Each jack leg of a site robot has a square steel ram, 106.8 mm across its flats, that slides up and down inside a square tube with a 127 mm bore. Two guides per leg, 133 mm apart, hold the ram in line; with four legs and 12 machines that makes 96 a year. The ram runs on a bonded polyamide strip 1.5 mm thick, with 0.1 mm of play on each side. Two opposite walls of the tube, 6.35 mm thick with a 6.35 mm plate outside, have 6.6 mm holes 80 mm apart at the guide's mid-height. The lower guide also carries a frame-shaped wiper, 4 mm thick, with M4 holes on a 115 mm square. With the ram fully out, a sideways push of 500 N at the foot puts 1.5 kN on the lower guide. Plaster and water splash the leg.

The ram, its play and the strip set the bore: 106.8 + 0.2 + 3 = 110 mm square. The outside is 126.8 mm, so the guide slides into the tube with 0.1 mm a side. That leaves a wall of 8.4 mm. These are the sizes for a true 127 mm bore. The tube is an aluminium extrusion, and its bore can stray by more than the 0.2 mm of play, so I measure each length of tube and mill the outside of its two guides to 0.2 mm under that bore.

The wall is enough for M6 threads from the side. A 20 mm screw passes 12.8 mm of plate, tube and gap, and ends 1.2 mm short of the strip. Screwing through the tube clamps guide, tube and plate together.

A height of 40 mm spreads 1.5 kN over roughly 90 x 40 mm of flat, which is 0.4 MPa on the polyamide. The bore's corners have an 8 mm radius, which an end mill leaves and which gives the wiper's M4 threads their metal.

I mill it from aluminium 6061-T6 plate. Upper and lower guides are the same piece, so the upper one has unused wiper threads.

The model, in CadQuery:

```python
"""Leg guide."""

import cadquery as cq

LEG_W = 139.7
LEG_WALL = 6.35
RAM_W = 106.8
GUIDE_H = 40
LEG_BOLT_V = 40
SIDES = (-1, 1)


def corners(w, h, at=(0, 0)):
    return [(at[0] + i * w / 2, at[1] + j * h / 2) for i in SIDES for j in SIDES]


PITCH = {3: 0.5, 4: 0.7, 5: 0.8, 6: 1, 8: 1.25, 10: 1.5, 12: 1.75, 16: 2, 20: 2.5}
TAP_DRILL = {3: 2.5, 4: 3.3, 5: 4.2, 6: 5, 8: 6.8, 10: 8.5, 12: 10.2, 16: 14, 20: 17.5}


def tapped(m, depth):
    """A blind tapped hole, going up from the origin."""
    d = TAP_DRILL[m]
    r, point = d / 2, 0.3 * d
    end = depth + 3 * PITCH[m]
    wall = [(m / 2, 0), (m / 2, depth), (r, depth), (r, end), (0, end + point)]
    return cq.Workplane("XZ").polyline([(0, 0), *wall]).close().revolve(360, (0, 0), (0, 1))


LEG_BORE = LEG_W - 2 * LEG_WALL
GUIDE_PLAY = 0.2
GUIDE_W = LEG_BORE - GUIDE_PLAY
LINER_T = 1.5
LINER_BORE = RAM_W + 0.2
LINER_R = 6.5
GUIDE_BORE, GUIDE_R, WIPER_POINTS = LINER_BORE + 2 * LINER_T, LINER_R + LINER_T, corners(115, 115)
GUIDE_HOLES = (
    cq.Workplane("YZ")
    .pushPoints([(v * LEG_BOLT_V, 0) for v in SIDES])
    .circle(6 / 2)
    .extrude(GUIDE_W / 2, both=True)
)
WIPER_THREAD = tapped(4, 8)

bore = cq.Workplane("XY").box(GUIDE_BORE, GUIDE_BORE, GUIDE_H).edges("|Z").fillet(GUIDE_R)

result = (
    cq.Workplane("XY")
    .box(GUIDE_W, GUIDE_W, GUIDE_H)
    .edges("|Z")
    .fillet(3)
    .cut(bore)
    .cut(GUIDE_HOLES)
)
for x, y in WIPER_POINTS:
    result = result.cut(WIPER_THREAD.translate((x, y, -GUIDE_H / 2)))
```
